- Joins a welding torch to a robot's flange and keeps welding current out of the robot: at least 3 mm between metal on one side and on the other.
- Datum: flange face and its axis.
- Robot side: spigot 62 mm across and 5 mm high, eight M4 threads on a 56 mm circle from 0°, a 4 mm pin at 22.5° that stands out 5 mm.
- Torch side: an aluminium box with a 42 mm bore, four M5 × 20 screws on a 74 mm circle from 22.5°, which reach 12 mm into this part, and a 4 mm pin at 67.5° on that circle.
- A 32 mm hose passes through the middle.
- Bending moment 20 N m. Heat, spatter and metal dust.
- 4,000 a year, and the torch must go on in one position only.

If one screw ran from torch to flange, the insulation would be gone. So each side gets its own screws, and both sets end inside the part.

It is turned from phenolic laminate plate, 25 mm thick, to 86 mm across. In plate the screws and pins go in across the layers. In tube they would go in between the layers, and could split them. Between the flange face and the torch lie 14 mm. The M4 heads sit in counterbores 8 mm deep, which leaves 4 mm of air above them. The M5 screws bite into the laminate itself. At 20 N m each pulls 2 × 20 / (4 × 0.037) = 270 N over 12 mm of thread.

A 62.02 mm recess fits over the spigot, and a rim 4 mm high surrounds it without touching the flange's shoulder. A 42 mm pilot centres the torch. One pin hole on each side fixes the angle. The bore is 36 mm, 2 mm clear of the hose all round.

CAD program (build123d, mm):

```python
"""Torch adapter. The flange face lies at z = 100, and the torch on its +z side."""

import math
from collections import namedtuple
from build123d import *

X, Y, Z = Vector(1, 0, 0), Vector(0, 1, 0), Vector(0, 0, 1)
FLANGE_X = 100
STOCK = 2.5  # a facing's cutter reaches 1 mm more than this above the face, unless told
LEAD = 0.5  # lead-in chamfers
EASY = 0.02
PITCH = {3: 0.5, 4: 0.7, 5: 0.8, 6: 1, 8: 1.25, 10: 1.5, 12: 1.5, 16: 2}
CLEAR = {3: 3.4, 4: 4.5, 5: 5.5, 6: 6.6, 8: 9, 10: 11, 16: 18}
SINK = {3: 6, 4: 8, 5: 9.5, 6: 11, 10: 18}  # counterbores for cap screws
Seat = namedtuple("Seat", "at way d depth cored above island", defaults=(0, 0, STOCK + 1, 0))  # a bore, or a round facing
Facing = namedtuple("Facing", "at way wide high corner above", defaults=(25, STOCK + 1))
Holes = namedtuple("Holes", "spots way d depth thread sink reamed above", defaults=(0, None, False, 0))


def plane_at(at, way):
    """A sketch plane that looks along way."""
    way = Vector(way).normalized()
    across = Y if abs(way.X) > 0.5 else X
    return Plane(at, x_dir=across - way * across.dot(way), z_dir=way)


def place(at, way):
    return Location(plane_at(at, way))


def polar(radius, angle):
    return radius * math.cos(math.radians(angle)), radius * math.sin(math.radians(angle))


def circle_of(at, way, pcd, count, start=0):
    return [plane_at(at, way).from_local_coords(polar(pcd / 2, start + 360 * k / count)) for k in range(count)]


def tapped(spots, way, size, thread, above=0):
    """Blind tapped holes, drilled three pitches deeper."""
    return Holes(spots, way, size, thread + 3 * PITCH[size], thread, above=above)


def reamed(spots, way, d, depth, above=0):
    return Holes(spots, way, d, depth, reamed=True, above=above)


def oblong(x0, y0, x1, y1, radius):
    return [(x1, y1, radius), (x0, y1, radius), (x0, y0, radius), (x1, y0, radius)]


def corner_ways(corners):
    """For each corner (x, y, radius) of a counterclockwise outline: its point, radius, the ways in and out, and the turn."""
    points = [Vector(c[0], c[1]) for c in corners]
    for k, point in enumerate(points):
        into, out = (point - points[k - 1]).normalized(), (points[(k + 1) % len(points)] - point).normalized()
        yield point, corners[k][2], into, out, math.atan2(into.cross(out).Z, into.dot(out))


def outline(corners, plane=Plane.XY):
    """A sketch of straight lines and corner radii."""
    edges, ends = [], []
    for point, radius, into, out, turn in corner_ways(corners):
        reach = radius * math.tan(abs(turn) / 2)
        ends.append((point - into * reach, point + out * reach))
        if radius:
            edges.append(Edge.make_tangent_arc(ends[-1][0], into, ends[-1][1]))
    edges += [Edge.make_line(a[1], b[0]) for a, b in zip(ends, ends[1:] + ends[:1]) if (a[1] - b[0]).length > 1e-6]
    face = Face(Wire.combine(edges)[0])
    return plane * (face if face.normal_at().Z > 0 else -face)


def stepped(start, outside, bore=(), lead=LEAD):
    """The half section (radius, z) of a turned piece from its steps (diameter, up to z), with every edge chamfered."""
    def side(steps):
        return [p for (d, z), z0 in zip(steps, [start] + [s[1] for s in steps]) for p in ((d / 2, z0, 0), (d / 2, z, 0))]
    corners, section = side(outside) + side(bore or [(0, outside[-1][1])])[::-1], []
    for k, (point, _, into, out, turn) in enumerate(corner_ways(corners)):
        size = min(lead, *(0.4 * math.dist(corners[k], corners[j % len(corners)]) for j in (k - 1, k + 1)))
        section += [point - into * size, point + out * size] if turn > 0 and point.X > 0 and size else [point]
    return [(p.X, p.Y) for p in section]


def half_section(points):
    """The sketch of a turned piece, from (radius, z) or (radius, z, corner radius)."""
    return outline([(*p, 0)[:3] for p in points], Plane.XZ)


def spun(points, at, way):
    return place(at, way) * Solid.revolve(half_section(points), 360, Axis.Z)


def cutters(cut):
    """The material that a facing, a seat or a pattern of holes takes away."""
    if isinstance(cut, Facing):
        sketch = outline(oblong(-cut.wide / 2, -cut.high / 2, cut.wide / 2, cut.high / 2, cut.corner), plane_at(cut.at, cut.way))
        return [Solid.extrude(sketch, cut.way * cut.above)]
    r = cut.d / 2
    if isinstance(cut, Seat):
        wall = [(r, -cut.depth), (r, -LEAD), (r + LEAD, 0), (0, 0)] if cut.depth else [(r, 0), (r, cut.above), (cut.island / 2, cut.above)]
        return [spun([(cut.island / 2, -cut.depth), *wall], cut.at, cut.way)]
    wall = [(r, -cut.depth)]
    if 0 < cut.thread < cut.depth:
        core = r - PITCH[cut.d] / 2
        wall = [(core, -cut.depth), (core, -cut.thread), (r, -cut.thread)]
    if cut.sink:
        wall += [(r, -cut.sink[1]), (cut.sink[0] / 2, -cut.sink[1])]
    section = [(0, -cut.depth), *wall, (wall[-1][0], cut.above), (0, cut.above)]
    return [spun(section, spot, cut.way) for spot in cut.spots]


def machine(features):
    """Cuts the features into the piece that is being built: faces first, then bores, then holes."""
    for kind in (Facing, Seat, Holes):
        if metal := [solid for cut in features if isinstance(cut, kind) for solid in cutters(cut)]:
            add(metal, mode=Mode.SUBTRACT)


SPIGOT_D = 62
TOOL_PCD = 56
DOWEL_D = 4
DOWEL_AT = polar(TOOL_PCD / 2, 22.5)
ADAPTER_D, ADAPTER_END, TORCH_BORE, TORCH_PCD = 86, 114, 42, 74
TORCH_DOWEL_AT = polar(TORCH_PCD / 2, 67.5)  # with the pilot, it lets the torch go on in one position only
TORCH_ADAPTER = stepped(FLANGE_X - 4, [(ADAPTER_D, ADAPTER_END), (TORCH_BORE - EASY, ADAPTER_END + 3)], [(SPIGOT_D + 0.02, FLANGE_X), (36, ADAPTER_END + 3)])
ADAPTER_CUTS = {
    "tool screws": Holes(circle_of((0, 0, ADAPTER_END), Z, TOOL_PCD, 8), Z, CLEAR[4], ADAPTER_END - FLANGE_X, sink=(SINK[4], 8)),
    "torch screws": tapped(circle_of((0, 0, ADAPTER_END), Z, TORCH_PCD, 4, 22.5), Z, 5, 13.5),
    "pin hole": reamed([(*DOWEL_AT, ADAPTER_END)], Z, DOWEL_D + EASY, ADAPTER_END - FLANGE_X + 1),
    "torch pin hole": reamed([(*TORCH_DOWEL_AT, ADAPTER_END)], Z, DOWEL_D, 7),
}
section = TORCH_ADAPTER
cuts = ADAPTER_CUTS.values()

with BuildPart() as piece:
    revolve(half_section(section), Axis.Z)
    machine(cuts)

result = piece.part
```
